Between the robot's forearm and its A4 reducer sits a gear housing, which must hold oil. Measure from the forearm's end recess floor, on the A4 axis; angles anticlockwise from level, seen from the tool.

- Forearm: recess 230 × 4, end face 240.
- Reducer: flange 236 at 159 mm, body 190 reaching 30 back. 24 M10 holes on 214, first at 7.5°. The forearm has matching threads except at 82.5°, 97.5°, 217.5° and 322.5°.
- Three pinions at radius 81.9 (90°), 80 (217°) and 77.5 (−35°), 38.8, 43.8 and 45 across the teeth, which mesh with the 130, 121 and 115 wheels. Each goes in from the rear with two 52 × 15 bearings, 28 apart, starting at 0, and a seal carrier with an O-ring between them.
- Wheels on the axis: 115 across at 65–79, 121 at 92–106, 130 at 111–125.
- Centre bearing 32 × 9 at 36–45.
- Bearing retainer: three M6 on 100, first at 30°. It presses an O-ring of 2 mm cord into the mouth of the centre bore, and a cap closes its middle.
- Zeroing gauge: M6 at 0°, 141 mm, on a flat 117 from the axis, with a 4 mm pin 10 before it and another 10 behind.

Loads in normal running: 3,000 Nm twist, about 3,300 Nm bending. 400 a year. Mass here costs payload.

Mass at the end of the forearm costs payload, so the housing is A356 aluminium, heat-treated to T6. It is sand cast upright with a cored gear chamber, then turned and bored.

The outside is 236 mm, flush with the reducer flange, and the chamber is 196 mm. The pinions reach up to 102 mm from the axis, so each has a pocket in the chamber's wall, with 3 mm to spare. The 20 mm wall carries the screw holes: an 11 mm hole on the 214 circle leaves 3.5 mm inside and 5.5 mm outside. Twenty long screws clamp reducer, housing and forearm together. At the four places without a forearm thread, short screws hold the reducer to the housing alone.

A 21 mm rear wall carries bosses of 64 mm round the 52 mm bearing bores. These bores run 58 mm deep from the rear, so both bearings of a pinion are aligned in one cut. A central boss holds the 32 mm bearing.

An oil plug on top, a drain below and chamfers for the O-rings of reducer and retainer complete the oil room.

The part in CadQuery (millimetres):

```python
"""Wrist housing. The origin is the wrist centre, on the A4 axis, 454 mm in front of the forearm's recess floor. +X points to the tool, +Z up, and +Y is 0 degrees."""

import math
import cadquery as cq

FOREARM = 1200
STOCK = 3
PILOT = 0.05
CRUSH = 2.7
LEAD = 0.5
RAMP = (1, 4)
PITCH = {6: 1, 10: 1.5, 18: 1.5}
CLEAR = {10: 11}
BEARINGS = {"6002": (15, 32, 9), "6304": (20, 52, 15)}
RW_FLANGE, RW_BODY, RW_RIM, RW_BOLTS = 236, 190, (30, 50), (24, 214, 10)
DRAIN = (10, 1)
GAUGE_FOOT = (32, 16, 8)
GAUGE_PIN, GAUGE_PINS = (4, 12), [(-10, 0), (10, 0)]  # a round and a diamond pin locate each holder, and an M6 between them holds it down
ARM_FRONT = 750
A4_FACE = -245
HOUSING_REAR, HOUSING_SPIGOT, HOUSING_WALL, CHAMBER = ARM_FRONT - FOREARM - 4, 230, 21, 196
PINION_BOSS, PINION_BOSS_END, PINION_WAY, PINION_BEARING = 64, -392, 46, "6304"
SPUR_MODULE, GEAR_WIDTH = 1.25, 14
SPUR_TEETH = {"A4": (29, 102), "A5": (33, 95), "A6": (34, 90)}  # each pinion passes the wheels behind its own
SHAFT_ANGLES = {"A4": 90, "A5": 217, "A6": -35}  # drive shafts about A4
WHEELS = {"A4": -343, "A5": -362, "A6": -389}  # rear face of each wheel's teeth
SPACER = 28
PINION_SEAT = SPACER + 2 * BEARINGS[PINION_BEARING][2]
RETAINER_SCREWS = (3, 100, 6)
A6_BEARING, A6_BOSS = -418, (50, -404)  # the A6 shaft's rear bearing stands beside its wheel, in a boss of the housing
HOUSING_SEAM = -338
SEAM = (1.5, 0.5)


def polar(radius, angle):
    return radius * math.cos(math.radians(angle)), radius * math.sin(math.radians(angle))


def ring(pattern, phase=0.5):
    """Points of a bolt circle (count, circle, ...), the first one phase of a step from the first axis."""
    count, circle = pattern[:2]
    return [polar(circle / 2, 360 * (k + phase) / count) for k in range(count)]


def rounds(points, d, low, high):
    """Cylinders along X, from low to high."""
    return cq.Workplane("YZ", origin=(low, 0, 0)).pushPoints(points).circle(d / 2).extrude(high - low)


def sunk(plane, points, profile):
    """A profile (r, z) revolved about the plane's normal at each point."""
    tool = cq.Workplane("XZ").polyline(profile).close().revolve(360, (0, 0, 0), (0, 1, 0)).val()
    return cq.Workplane(plane).pushPoints(points).eachpoint(tool, True)


def reamed(plane, points, d, depth):
    return sunk(plane, points, [(0, 0), (d / 2, 0), (d / 2, -depth - 1), (0, -depth - 1 - 0.3 * d)])


def tapped(plane, points, size, depth, pitch=None):
    pitch = pitch or PITCH[size]
    core, floor = (size - pitch) / 2, depth + 2 * pitch
    return sunk(plane, points, [(0, 0), (size / 2, 0), (size / 2, -depth), (core, -depth), (core, -floor), (0, -floor - 0.6 * core)])


SHAFTS = {axis: polar(SPUR_MODULE * sum(SPUR_TEETH[axis]) / 2, angle) for axis, angle in SHAFT_ANGLES.items()}
WRIST_BOLTS = ring(RW_BOLTS)
SHORT_BOLTS = [p for p in WRIST_BOLTS if any(math.dist(p, shaft) < PINION_BOSS / 2 for shaft in SHAFTS.values())]
LONG_BOLTS = [p for p in WRIST_BOLTS if p not in SHORT_BOLTS]


def housing_core():
    front, floor, mouth = A4_FACE - RW_RIM[1], HOUSING_REAR + HOUSING_WALL, RW_BODY / 2 - STOCK
    core = (
        cq.Workplane("XY")
        .moveTo(floor, 0)
        .lineTo(floor, CHAMBER / 2 - 8)
        .tangentArcPoint((floor + 8, CHAMBER / 2), relative=False)
        .lineTo(front - 28, CHAMBER / 2)
        .lineTo(front - 16, mouth)
        .lineTo(front + STOCK, mouth)
        .lineTo(front + STOCK, 0)
        .close()
        .revolve(360, (0, 0, 0), (1, 0, 0))
        .cut(rounds(list(SHAFTS.values()), PINION_BOSS, floor, PINION_BOSS_END))
        .cut(rounds([(0, 0)], A6_BOSS[0], floor, A6_BOSS[1]))
    )
    for axis, centre in SHAFTS.items():
        core = core.union(rounds([centre], SPUR_MODULE * (SPUR_TEETH[axis][0] + 2) + 6, PINION_BOSS_END, WHEELS[axis] + GEAR_WIDTH + 4))
    return core


mouth = A4_FACE - RW_RIM[1]
spigot, shoulder, flange = (HOUSING_SPIGOT - PILOT) / 2, HOUSING_REAR + 4.2, RW_FLANGE / 2
front = cq.Plane((mouth, 0, 0), (0, 1, 0), (1, 0, 0))
rear = cq.Plane((HOUSING_REAR, 0, 0), (0, 1, 0), (-1, 0, 0))  # its y points down
pinions = [(y, -z) for y, z in SHAFTS.values()]
retainer_screws = [(y, -z) for y, z in ring(RETAINER_SCREWS, phase=0.25)]
oil_plug = cq.Plane((-360, 0, 115), (1, 0, 0), (0, 0, 1))
drain = cq.Plane((-360, 0, -flange), (1, 0, 0), (0, 0, -1))
gauge_seat = cq.Plane((-313, flange - 1, 0), (1, 0, 0), (0, 1, 0))

housing = (
    cq.Workplane("XY")
    .polyline([
        (HOUSING_REAR, 0),
        (HOUSING_REAR, spigot - LEAD),
        (HOUSING_REAR + LEAD, spigot),
        (shoulder, spigot),
        (shoulder, flange - LEAD),
        (shoulder + LEAD, flange),
        (HOUSING_SEAM, flange),
        (HOUSING_SEAM, flange - SEAM[1]),
        (HOUSING_SEAM + SEAM[0], flange - SEAM[1]),
        (HOUSING_SEAM + SEAM[0], flange),
        (mouth - LEAD, flange),
        (mouth, flange - LEAD),
        (mouth, RW_BODY / 2 + CRUSH),
        (mouth - CRUSH, RW_BODY / 2),
        (mouth - 24, RW_BODY / 2),
        (mouth - 24, 0),
    ])
    .close()
    .revolve(360, (0, 0, 0), (1, 0, 0))
    .cut(housing_core())
)

# pinion bearings, and the way through to the chamber
seat, way = BEARINGS[PINION_BEARING][1] / 2, PINION_BOSS_END - HOUSING_REAR + 0.5
housing = housing.cut(sunk(rear, pinions, [
    (0, 0), (seat + RAMP[0], 0), (seat, -RAMP[0]), (seat, -PINION_SEAT), (PINION_WAY / 2, -PINION_SEAT), (PINION_WAY / 2, -way), (0, -way),
]))

# A6 shaft's rear bearing
seat, depth, way = BEARINGS["6002"][1] / 2, A6_BEARING + BEARINGS["6002"][2] - HOUSING_REAR, A6_BOSS[1] - HOUSING_REAR + 1
housing = housing.cut(sunk(rear, [(0, 0)], [
    (0, 0), (seat + CRUSH, 0), (seat, -CRUSH), (seat, -depth), (25 / 2, -depth), (25 / 2, -way), (0, -way),
]))

# screws
housing = (
    housing
    .cut(tapped(rear, retainer_screws, 6, 15))
    .cut(rounds(LONG_BOLTS, CLEAR[10], HOUSING_REAR, mouth))
    .cut(tapped(front, SHORT_BOLTS, 10, 23))
)

# oil plug and drain
housing = (
    housing
    .cut(cq.Workplane(oil_plug).circle(28 / 2).extrude(5))
    .cut(tapped(oil_plug, [(0, 0)], 18, 17))
    .cut(tapped(drain, [(0, 0)], DRAIN[0], 22, DRAIN[1]))
)

# A4 gauge seat
pocket = cq.Sketch().rect(GAUGE_FOOT[0] + 12, GAUGE_FOOT[1] + 24).vertices().fillet(11)
housing = (
    housing
    .cut(cq.Workplane(gauge_seat).placeSketch(pocket).extrude(4))
    .cut(tapped(gauge_seat, [(0, 0)], 6, 10))
    .cut(reamed(gauge_seat, GAUGE_PINS, GAUGE_PIN[0], GAUGE_PIN[1] / 2))
)

result = housing
```
